This flange carries a robot joint's output to the next link: 330 N m at peak, 460 when the brake slips. From the floor of the link's port, z = 0, the port is a 146.6 mm bore, 6 deep and open inside 112, with an M3 locking screw through its lip at z = 3. Ten M6 screws stand in it on a 130 mm circle, five a side at 30°; their heads with washers are 5.6 high and 12 across, and they stay in when the joint comes off. The gear's output ring starts at z = 15.4, with an 86 mm centring bore and sixteen M5 threads on a 100 mm circle; the joint's 150 mm housing starts at z = 16.4. A 52 × 7 mm bearing sits at z = 11.4 to 18.4, above the 31 × 2 mm foot of a central 19 mm cable tube. A spanner must reach the M6 screws from the side. Once they are tight, a slit PTFE slide ring, 146.6 mm inside and 0.7 thick, is sprung round the seam from z = 9 to 15.95, and a rubber ring over it seals against the housing. We need 5,000 a year.

The M6 screws stay in the port, so the flange gets keyholes: 12.4 mm ends that pass the heads, and 6.6 mm slots that lead 12° round to the clamping place. At 10 kN each the screws hold 10 × 10 × 0.15 × 65 = 975 N m.

The plate is 10.2 mm thick. That leaves 6.2 mm under the housing, enough for the 5.6 mm heads and a flat spanner.

Sixteen M5 screws at 6 kN hold 16 × 6 × 0.15 × 50 = 720 N m on the gear. Their 5 mm heads lie in a recess 4 mm deep and stand 1 mm out into the port's open middle.

It is turned from 6061 bar, since nearly every seat is round. The gear's spigot (85.99 mm) and the bearing's seat (51.99) are cut from the same side, so the bearing runs true to the gear. A 146.48 mm spigot centres the flange in the port, and a 150 mm rim above it is flush with the housing.

CAD program (build123d, mm):

```python
"""Large output flange."""

import math
from types import SimpleNamespace
from build123d import *

PITCH = {2: 0.4, 2.5: 0.45, 3: 0.5, 4: 0.7, 5: 0.8, 6: 1, 8: 1.25}
CLEAR = {2.5: 2.9, 3: 3.4, 4: 4.5, 5: 5.5, 6: 6.6}
CAP_HEAD = {2.5: (4.5, 2), 3: (5.5, 2.5), 4: (7, 3), 5: (8.5, 4), 6: (10, 5), 8: (13, 6)}  # ISO 4762: head, key
HEX_HEAD = {3: (5.5, 2, 7, 0.5), 4: (7, 2.8, 9, 0.8), 6: (10, 4, 12, 1.6)}  # ISO 4017 and 7089: flats, height, washer, its thickness
EDGE = 0.4
SLIP = 0.06
RETAINED = 0.04
LIP, LIP_WALL, SPIGOT = 6, 1.7, 6.2  # a port's lip, and the spigot that it centres
KEYHOLE_TWIST = 12
RECESS, GEAR_PILOT = 4, 3  # of the output flange
BEARING_WIDTH = 7
BEARING_FIT = 0.01
BEARING_WASHER = 2  # between the rear bearing and the lower circlip
WAVE_PRESS = 0.04  # the top of r6; this grip alone holds a wrist's wave generator against its thrust
CENTRING = 0.01  # play of the gear's pilot and of the wave generator's hub: with the front journal's, 0.03 of run-out
OUTPUT_SCREWS = 16
CARRIER_WALL = 1
AXLE = 19
AXLE_FOOT = 31
AXLE_FOOT_HEIGHT = 2
CLIP = 1.2
WASHER = 1
PRESSURE_PLATE = 2
FACING, GLUE_LINE = 0.6, 0.05
LINING = FACING + GLUE_LINE
STAR = 2
CLUTCH_SPRING = SimpleNamespace(outside=39.6, bore=25.5, slots=12, slot=2.5, travel=1.55, reserve=0.6)
SHIM = 0.5
BUSH_LENGTH = 10
PLATE = 3
BOARD = 1.6
SEAT = 0.5
DISC_ROOM = 1.7
MAGNET_ROOM = 1.4
ALIGNMENT_THREAD = 5.2
ARM_DRIVE = SimpleNamespace(name="Arm", r=50, flat=42, plate_edge=14, post_r=44, pin_r=35.5, pin_angle=180, lid_post_r=46, lid_post=8, lid_angles=(45, 135, -135, -45), wire_angle=-38, gear_turn=7.5, socket_post=(40, 18), dowel=(5, 43),
                            sockets={"J1": (32, 3), "J2": (32, -11), "J3": (22.5, -8), "J4": (24, -19), "J5": (32, 19), "J6": (-28, -16), "J7": (38.5, -4)})


class JointSize(SimpleNamespace):
    """The sizes of one joint, and the heights along its axis that follow from them."""
    __hash__ = object.__hash__

    def __init__(self, **sizes):
        super().__init__(**sizes)
        self.d = 2 * self.r
        self.pilot = self.d - 2 * LIP_WALL
        self.spigot, self.gear_rim = self.pilot - (2 * SLIP if self.d > 120 else SLIP), self.gear_od - 2 * CENTRING
        self.journal, self.front_journal = self.bearing + BEARING_FIT, self.bearing - BEARING_FIT
        self.race_seat, self.front_seat = self.bearing_od + RETAINED, self.bearing_od - BEARING_FIT
        self.neck = self.wave_bore + (WAVE_PRESS if self.wave_flats else -CENTRING)  # a wave generator too small for screws is pressed on two flats
        self.end = self.face + self.plate + self.gap  # the housing's output end
        self.gear_face = self.end - 1
        self.gear_ring = self.end + self.seal + 0.5 + self.gear_m
        self.gear_seat = self.gear_ring + self.gear_width
        self.wave = self.gear_face + GEAR_PILOT + 1.5
        self.stack = self.gear_seat + CARRIER_WALL + 1 + self.coil
        self.rear = self.stack + self.stack_length + self.coil + 2  # inside of the rear wall
        self.can = self.rear + self.wall
        self.front = self.gear_face + GEAR_PILOT - BEARING_WIDTH
        self.clip = self.rear + BEARING_WIDTH + BEARING_WASHER
        self.star = self.clip + CLIP + SHIM + self.spring_sheet + CLUTCH_SPRING.reserve + PRESSURE_PLATE + LINING
        self.top_clip = self.star + STAR + LINING + WASHER
        self.bush = self.star - 1 - BUSH_LENGTH
        self.board = self.star + 12
        self.shaft_top = self.board - DISC_ROOM - 0.5
        self.cooler = self.board - SEAT - PLATE
        self.magnet = self.board + BOARD + MAGNET_ROOM
        self.coupling_angles = [side + (k - (self.per_side - 1) / 2) * self.spacing for side in (90, -90) for k in range(self.per_side)]


LARGE = JointSize(
    name="Large", drive=ARM_DRIVE, r=75, port=82, face=-94, plate=10.2, rim_top=9, gap=6.2, wall=4.5,
    throat=2, nape=4, flank=46, slant=22, rim=46, crown=82, crown_slope=8, crown_x=1, crown_r=67, crown_edge=10, lid_post_r=59,
    coupling_m=6, coupling_pcd=130, per_side=5, spacing=30,  # these keep to the flanks, where the casting is deep
    coupling_length=25,  # over two diameters of thread in the casting
    gear=32, gear_limits=(281, 433, 841), gear_od=142, gear_width=30, gear_pcd=132, gear_m=5, gear_length=40, web=8, seal=7, gear_grams=(1250, 1090, 180, 250),
    ring_od=110, ring_bore=86, ring_pcd=100, ring_length=20, wave_width=12, wave_bore=43, wave_flats=None, wave_pcd=52, wave_m=4, wave_length=14,
    land=60, land_seal=70, land_seal_width=7, land_seal_grams=14,
    stator=115, stack_length=25, coil=6.5, stator_bore=87, stator_rim=2.8, slots=24, poles=28, rotor_bore=72, motor_torque=4.3, motor_wire="AWG16", motor_amps=14.7, motor_grams=(549, 372, 367),
    spring_sheet=0.75, spring_root=29.5, spring_force=445, spring_grams=3.9,
    bearing=40, bearing_od=52, bearing_grams=(17, 15), seal_grams=60, screw_grams=9, rated=270, peak=330, speed=120)


def polar(r, angle, z=0):
    return Vector(r * math.cos(math.radians(angle)), r * math.sin(math.radians(angle)), z)


def bolt_circle(pcd, count, z=0):
    """Evenly spaced places, half a step off the x axis."""
    return [polar(pcd / 2, (k + 0.5) * 360 / count, z) for k in range(count)]


def chamfered(*corners):
    """A closed half section as (radius, z), from corners (diameter, z) or (diameter, z, chamfer)."""
    points, out = [Vector(c[0] / 2, c[1]) for c in corners], []
    for k, (corner, p) in enumerate(zip(corners, points)):
        near = (points[k - 1], points[(k + 1) % len(points)])
        out += [p + (q - p).normalized() * corner[2] for q in near] if len(corner) > 2 else [p]
    return [(p.X, p.Y) for p in out]


def section(outline):
    with BuildSketch(Plane.XZ) as half:
        with BuildLine():
            Polyline(*outline, close=True)
        make_face()
    return half.sketch


DOWN = (Align.CENTER, Align.CENTER, Align.MAX)


def holes(places, d, depth, frame=Location()):
    """Flat-bottomed holes that run down the frame's z from the places."""
    with Locations(*[frame * Pos(p) for p in places]):
        Cylinder(d / 2, depth, align=DOWN, mode=Mode.SUBTRACT)


def drilled_depth(m, depth):
    return depth + 1.5 * PITCH[m] + 0.1


def tapped(places, m, depth, frame=Location()):
    """Blind threads, with the run-out of the core hole under them."""
    holes(places, m, depth, frame)
    holes(places, m - PITCH[m], drilled_depth(m, depth), frame)


def sideways(x=0, y=0, z=0):
    """A frame whose z is the parent's x, and whose x is the parent's z."""
    return Plane((x, y, z), (0, 0, 1), (1, 0, 0)).location


def keyhole_size(s):
    return HEX_HEAD[s.coupling_m][2] + 0.4


def keyholes(s):
    """Slots whose wide ends pass the coupling screws' heads and washers; the thread of the alignment screw."""
    with BuildSketch() as slots:
        for a in s.coupling_angles:
            SlotArc(Edge.make_circle(s.coupling_pcd / 2, start_angle=a, end_angle=a + KEYHOLE_TWIST), CLEAR[s.coupling_m])
            with Locations(polar(s.coupling_pcd / 2, a + KEYHOLE_TWIST)):
                Circle(keyhole_size(s) / 2)
    extrude(slots.sketch, s.plate, dir=(0, 0, 1), mode=Mode.SUBTRACT)
    tapped([(0, 0, 0)], 3, ALIGNMENT_THREAD, sideways(s.pilot / 2, 0, LIP / 2))


def spigot_corners(s):
    """Spigot, bright rim and slide ring seat of a flange."""
    return [(s.spigot, 0, EDGE), (s.spigot, SPIGOT), (s.d, SPIGOT, 0.3), (s.d, s.rim_top), (s.spigot, s.rim_top), (s.spigot, s.plate)]


def axle_foot(s):
    return s.front - s.face - 0.6 - AXLE_FOOT_HEIGHT


def output_flange_outline(s):
    seat, floor, hub, room = s.gear_face - s.face, s.front - s.face, max(s.ring_od - 1, s.ring_pcd + 7), s.ring_pcd + CAP_HEAD[s.gear_m][0] + 1
    top, pilot, shoulder, foot = seat + GEAR_PILOT, s.ring_bore - CENTRING, s.bearing_od - 3.6, axle_foot(s)
    return chamfered((room, 0, EDGE), *spigot_corners(s), (hub, s.plate), (hub, seat), (pilot, seat), (pilot, top, EDGE), (s.front_seat, top, EDGE), (s.front_seat, floor),
                     (shoulder, floor), (shoulder, floor - 0.6), (AXLE_FOOT + 0.6, floor - 0.6), (AXLE_FOOT + 0.6, foot), (AXLE, foot, 0.3), (AXLE, RECESS), (room, RECESS))


s = LARGE

with BuildPart() as piece:
    revolve(section(output_flange_outline(s)), Axis.Z)
    keyholes(s)
    holes(bolt_circle(s.ring_pcd, OUTPUT_SCREWS, s.gear_face - s.face), CLEAR[s.gear_m], s.gear_face - s.face)

result = piece.part
```
